This is the level member that a gantry's carriage runs along. Twenty are needed a year.

Take the middle of its front face as datum. A miniature guide rail, 580 mm long, is screwed along that face with M3 screws every 25 mm. The beam rests on two seats, 100 mm long, centred 345 mm to each side and 15 mm below the rail's centre line. Each seat holds it with two M6 screws from below, 15 mm behind the front face. End plates 9 mm thick close it at 405 mm to each side, each with an M8 screw on the centre line that reaches 15.5 mm in.

Electrics and cable clips hang on its back, and switches and a lead guide go underneath; their places will be adjusted during fitting.

In a jam the carriage presses down with 110 N anywhere between the seats. Sag must stay below 0.5 mm.

Fittings that move during set-up call for slots rather than drilled holes, and twenty a year calls for stock material. A slotted 6063 profile, 30 x 30 mm, gives a slot on every face. It also puts the rail's centre 15 mm above the seats and the lower slot 15 mm behind the front face, as the neighbours need.

The free span is 690 − 100 = 590 mm. With a second moment of about 29,500 mm⁴, 110 N in the middle gives 110 × 590³ / (48 × 69,000 × 29,500) = 0.23 mm, under half the limit.

The work left is short: saw to 810 mm and tap both ends. The core hole is 6.8 mm, the tap drill of M8, so it needs no drilling. The threads are 18 mm deep, 2.5 mm more than the screws reach. The profile comes anodised.

CAD program (FreeCAD, mm):

```python
"""Beam, along z about its own middle. The front face, with the brief's datum at its middle, is at y = -15; up is -x."""

import FreeCAD as App
import Part
from FreeCAD import Vector

CELL = 30
CELL_R = 2
SLOT_W, SLOT_LIP, SLOT_WIDE, SLOT_SIDE, SLOT_DEEP = 8.2, 2.1, 16.5, 4.8, 9
CORE_D = 6.8  # tap drill of M8
CORNER_HOLE_D, CORNER_HOLE_AT = 4.2, 11.6
CORE_TAP_DEEP = 18
BEAM_L = 810
SIDES = (-1, 1)


def square_of(x, y):
    return [(i * x, j * y) for i in SIDES for j in SIDES]


def slot_outline():
    """One T-slot of a cell about the origin, open toward +y, from its right lip to its left."""
    face = CELL / 2
    right = [
        (SLOT_W / 2, face),
        (SLOT_W / 2, face - SLOT_LIP),
        (SLOT_WIDE / 2, face - SLOT_LIP),
        (SLOT_WIDE / 2, face - SLOT_SIDE),
        (SLOT_WIDE / 2 - SLOT_DEEP + SLOT_SIDE, face - SLOT_DEEP),
    ]
    return right + [(-x, y) for x, y in right[::-1]]


length = BEAM_L
deep = CORE_TAP_DEEP

profile = Part.makeBox(CELL, CELL, length, Vector(-CELL / 2, -CELL / 2, -length / 2))
profile = profile.makeFillet(CELL_R, [e for e in profile.Edges if abs(e.BoundBox.ZLength - length) < 0.01])

points = [Vector(x, y, -length / 2) for x, y in slot_outline()]
slot = Part.Face(Part.makePolygon(points + points[:1])).extrude(Vector(0, 0, length))
for quarters in range(4):
    profile = profile.cut(slot.rotated(Vector(0, 0, 0), Vector(0, 0, 1), 90 * quarters))

profile = profile.cut(Part.makeCylinder(CORE_D / 2, length, Vector(0, 0, -length / 2)))
for x, y in square_of(CORNER_HOLE_AT, CORNER_HOLE_AT):
    profile = profile.cut(Part.makeCylinder(CORNER_HOLE_D / 2, length, Vector(x, y, -length / 2)))

for s in SIDES:
    profile = profile.cut(Part.makeCylinder(8 / 2, deep, Vector(0, 0, s * (length - deep) / 2 - deep / 2)))

result = profile
Part.show(result)
```
